A satellite's boom, a thin steel strip stood on edge, slides out over a base plate. Something must carry its lower edge where it leaves the spool.

Requirements:
- The edge is 0.15 mm thick and runs level, 5.1 mm above the plate.
- The plate has a hole of 7.0 mm, 2.5 mm deep. The edge passes 1.2 mm to one side of its centre.
- A roller 8 mm across stands on the plate, 8.05 mm from the hole's centre. An arm swings 5.4 mm above the plate.
- The edge presses with a few newtons at most, over 2.2 m at about 0.5 m/s, in flight and in a few ground tests.
- No lubricant; vacuum, -40 to 70 °C.
- Eight a year.

A bare steel edge that slides dry wants a plastic under it that is slippery yet firm enough not to be cut. Acetal does that, and rod is quick to turn.

The shape is a plain round button, 7.6 mm long: 2.5 in the hole and 5.1 above it, which brings its top level with the strip's edge. At 7.08 mm across it is 0.08 over the hole, so it presses in and needs no screw. It stays 0.5 mm clear of the roller. The flat top reaches 3.2 mm from the centre, so an edge that runs 1.2 mm off centre is still well supported.

Both ends have the same 0.3 mm chamfer. One end leads into the hole, the other gives the strip no sharp corner to catch, and the button can go in either way up.

CAD program (build123d, mm):

```python
"""Guide shoe. A round button on which the strip's lower edge runs; it goes in either way up.
z = 0 is the floor of its hole, 2.5 below the plate's face."""

from build123d import *

PLASTIC_PRESS = 0.08  # a plastic piece is turned this much over its seat
BREAK = 0.3  # lead-in chamfer
BOOM_Z = 12.1
END_T = 7
SHOE_D = 7
SHOE_SINK = 2.5
UP = (Align.CENTER, Align.CENTER, Align.MIN)
SHOE_L = BOOM_Z - END_T + SHOE_SINK

with BuildPart() as shoe:
    Cylinder((SHOE_D + PLASTIC_PRESS) / 2, SHOE_L, align=UP)
    chamfer(shoe.edges().filter_by(GeomType.CIRCLE), BREAK)

result = shoe.part
```
